Job: one lengthwise member for each side of a drone's pod. It spaces four bulkheads, and the upper and lower plastic shells are both attached to it where they meet.

Datum: the pod's nose joint on the centre line, at the height of the shells' parting line. y runs aft, in mm.

The bulkheads are 4 thick, with front faces at y 27, 289, 439 and 629. The shells' inner half width is about 108 at y 0, 115 from y 179 to 299, 109 at y 464, 83 at y 609 and 42 at y 769.

A removable nose pushes a lip 6 mm into the pod. From y 774 a motor 42 in diameter turns on the centre line.

The shells carry little; the joint mainly has to stay closed and straight during landings. Twenty a year, and left and right should be the same piece if possible.

The shape is a flat curve with four notches, so it is laser-cut from plywood: light, easy to glue, and accurate enough to serve as the assembly jig.

The outer edge follows the inside of the shells with 0.2 for glue. At 6 thick, centred on the parting line, it gives each shell a 3 mm strip to bond to. The strip is 10 wide. Each notch is 3 deep, so 7 mm runs on unbroken past every bulkhead, and 4.3 wide, which leaves 0.15 for glue on each side.

It starts at y 11, 5 mm behind the nose's lip. It ends at y 789, beside the motor, where its inner edge still clears the turning bell by about 6 mm.

The piece is flat and the same from both faces, so turned over it fits the other side. One cutting file covers all 20.

The part in CadQuery (millimetres):

```python
"""Longeron. It lies behind the parting line: its notches space the bulkheads, and both shells are bonded to its edge.

Here y 0 is 229 mm aft of the pod's nose joint, and z 0 is the piece's lower face, 3 mm below the parting line."""

import math
import cadquery as cq

THRUST_Z = 166
SHELL = 1.2
FRAME = 4
BOND = 0.15
SHELL_BOND = 0.2
POD_DRAFT = 3
POD = [
    (-458, 10, 128, 138, 149, 1, 5, 2, 2),
    (-430, 30, 113, 141, 184, 7, 13, 2, 2),
    (-390, 55, 96, 146, 222, 17, 20, 2.1, 2.2),
    (-340, 80, 80, 157, 251, 24, 27, 2.3, 2.7),
    (-280, 100, 69, THRUST_Z, 269, 31, 32, 2.6, 3.4),
    (-229, 109, 67, THRUST_Z, 278, 37, 34, 2.9, 4),
    (-140, 115, 68, THRUST_Z, 287, 51, 36, 3.3, 4.5),
    (-50, 116, 69, THRUST_Z, 292, 62, 37, 3.5, 4.5),
    (70, 116, 70, THRUST_Z, 293, 55, 37, 3.5, 4.5),
    (160, 114, 71, THRUST_Z, 292, 54, 33, 3.3, 4.5),
    (235, 110, 72, THRUST_Z, 290, 48, 27, 3, 4.5),
    (310, 100, 77, THRUST_Z, 285, 12, 20, 2.7, 3.9),
    (380, 84, 90, THRUST_Z, 272, 1, 16, 2.4, 3),
    (460, 63, 109, THRUST_Z, 240, 0, 14, 2.2, 2.4),
    (540, 43, 123, THRUST_Z, 209, 0, 12, 2, 2),
    (600, 31, 135, THRUST_Z, 197, 0, 12, 2, 2),
]
FRONT_LEG_Y = -210
REAR_LEG_Y = 222
BEAM = 16
BULKHEAD_Y = [FRONT_LEG_Y + BEAM / 2, 60, REAR_LEG_Y - BEAM / 2 - FRAME, 400]
LONGERON_W, LONGERON_T, LONGERON_LAP, LONGERON_Y = 10, 6, 3, (-218, 560)


def eased(rows, y):
    """The row at y, on curves that pass through the given rows and never overshoot them."""
    rates = [[(v - u) / (b[0] - a[0]) for u, v in zip(a, b)] for a, b in zip(rows, rows[1:])]
    slopes = [rates[0], *([2 * p * q / (p + q) if p * q > 0 else 0 for p, q in zip(a, b)] for a, b in zip(rates, rates[1:])), rates[-1]]
    if not rows[0][0] < y < rows[-1][0]:
        end = -(y > rows[0][0])
        return [v + rate * (y - rows[end][0]) for v, rate in zip(rows[end], rates[end])]
    k = sum(r[0] <= y for r in rows) - 1
    h = rows[k + 1][0] - rows[k][0]
    t = (y - rows[k][0]) / h
    return [(1 + 2 * t) * (1 - t) ** 2 * a + t * (1 - t) ** 2 * h * p + t * t * (3 - 2 * t) * b + t * t * (t - 1) * h * q
            for a, b, p, q in zip(rows[k], rows[k + 1], slopes[k], slopes[k + 1])]


def side_lean(rows, y):
    """The pod's flat sides lean in from the parting line for draft; its round ends need none."""
    return math.tan(math.radians(POD_DRAFT)) * (eased(rows, y)[-1] - 2) / (max(r[-1] for r in rows) - 2) * (rows is POD)


def stations(y0, y1, step=22):
    count = max(round((y1 - y0) / step), 5)
    return [y0 + (y1 - y0) * k / count for k in range(count + 1)]


def pod_side(y, z):
    """The x of the pod's left side at y, z."""
    _, half, belly, mid, shoulder, _, _, above, below = eased(POD, y)
    high, power = (shoulder - mid, above) if z > mid else (belly - mid, below)
    return (half - side_lean(POD, y) * abs(z - mid)) * (1 - abs((z - mid) / high) ** power) ** (1 / power)


def longeron_x(y):
    slope = (eased(POD, y + 1)[1] - eased(POD, y - 1)[1]) / 2
    return min(pod_side(y, THRUST_Z + z) for z in (LONGERON_T / 2, -LONGERON_T / 2)) - (SHELL + SHELL_BOND) * math.hypot(1, slope)


def lap_x(y):
    return longeron_x(y + FRAME / 2) - LONGERON_W + LONGERON_LAP


outer = [(longeron_x(y), y) for y in stations(*LONGERON_Y)]
inner = [(x - LONGERON_W, y) for x, y in reversed(outer)]

notches = (
    cq.Workplane("XY")
    .pushPoints([(lap_x(y) - LONGERON_W / 2, y + FRAME / 2) for y in BULKHEAD_Y])
    .rect(LONGERON_W, FRAME + 2 * BOND)
    .extrude(LONGERON_T)
)

result = (
    cq.Workplane("XY")
    .spline(outer)
    .lineTo(*inner[0])
    .spline(inner[1:], includeCurrent=True)
    .close()
    .extrude(LONGERON_T)
    .cut(notches)
)
```
